A floor robot's rear castor swivels in a round 110 mm hole in the base plate. Please design what carries it.

Datum is the swivel axis, at the plate's top face. The castor's seat must lie 36 mm above the plate. Its M10 stem rises 15 mm from there and takes a nut. Below the seat, the turning castor sweeps a radius of 50 mm up to 28 mm above the plate. Other equipment begins 84 mm to the left and right of the axis. The plate is 5 mm aluminium and can be tapped.

The castor carries up to 230 N with a heavy parcel at the rear and the robot accelerating. Reckon with 500 N over floor edges. The wheel's contact trails the axis by 19 mm, in any direction. Dry, dusty hall, 800 robots a year, one each.

The load has to cross a 110 mm hole and stand 36 mm up, which a strip bent to a hat does in one piece. It is laser-cut from 3 mm steel, 56 mm wide, with four bends of 6 mm inner radius, and zinc plated.

The legs stand 110 mm apart inside, which leaves the castor 5 mm all round. The feet end 82 mm from the axis, short of the neighbours. Four M5 screws, at ±73.5 and ±18 mm, go into the tapped plate.

The top is weakest at the 11 mm stem hole, where 45 mm of width remain: a section modulus of 45 × 3² / 6 = 67.5 mm³. Taken as a simple beam of 113 mm, 500 N gives 14.1 N m, and the trail adds up to 4.8 N m. That makes 280 MPa. S355 bears it, while ordinary deep-drawing sheet would bend.

CAD program (CadQuery, mm):

```python
"""Castor bridge. The swivel axis is z, counted from the hall's floor: the plate's top face lies at z = 25."""

import cadquery as cq

BASE_Z = 20
BASE_T = 5
FLOOR_Z = BASE_Z + BASE_T
CASTOR_H = 61
CASTOR_STEM = (10, 15)
BRIDGE_T, BRIDGE_R, BRIDGE_W, BRIDGE_HALF, BRIDGE_END, BRIDGE_SCREW = 3, 6, 56, 56.5, 82, (73.5, 18)
BRIDGE_TOP = CASTOR_H + BRIDGE_T
CLEAR = {3: 3.4, 4: 4.5, 5: 5.5, 6: 6.6, 10: 11}

WALL_IN = BRIDGE_HALF - BRIDGE_T / 2
WALL_OUT = BRIDGE_HALF + BRIDGE_T / 2
FOOT_TOP = FLOOR_Z + BRIDGE_T


def at_bend(edge):
    """Whether the edge lies at a wall, not at the free end of a foot."""
    return abs(edge.Center().x) < WALL_OUT + 1


def inside_bend(edge):
    """Whether the edge lies on the top of a foot or under the bridge's top."""
    return at_bend(edge) and FOOT_TOP - 1 < edge.Center().z < CASTOR_H + 1


def outside_bend(edge):
    """Whether the edge lies on the floor or on the bridge's top."""
    return at_bend(edge) and not FLOOR_Z + 1 < edge.Center().z < BRIDGE_TOP - 1


bridge = (
    cq.Workplane("XZ")
    .polyline([
        (-BRIDGE_END, FLOOR_Z),
        (-WALL_IN, FLOOR_Z),
        (-WALL_IN, CASTOR_H),
        (WALL_IN, CASTOR_H),
        (WALL_IN, FLOOR_Z),
        (BRIDGE_END, FLOOR_Z),
        (BRIDGE_END, FOOT_TOP),
        (WALL_OUT, FOOT_TOP),
        (WALL_OUT, BRIDGE_TOP),
        (-WALL_OUT, BRIDGE_TOP),
        (-WALL_OUT, FOOT_TOP),
        (-BRIDGE_END, FOOT_TOP),
    ])
    .close()
    .extrude(BRIDGE_W / 2, both=True)
)
bridge = bridge.edges("|Y").filter(inside_bend).fillet(BRIDGE_R)
bridge = bridge.edges("|Y").filter(outside_bend).fillet(BRIDGE_R + BRIDGE_T)

result = (
    bridge.copyWorkplane(cq.Workplane("XY", origin=(0, 0, BRIDGE_TOP)))
    .hole(CLEAR[CASTOR_STEM[0]])
    .rarray(2 * BRIDGE_SCREW[0], 2 * BRIDGE_SCREW[1], 2, 2)
    .hole(CLEAR[5])
)
```
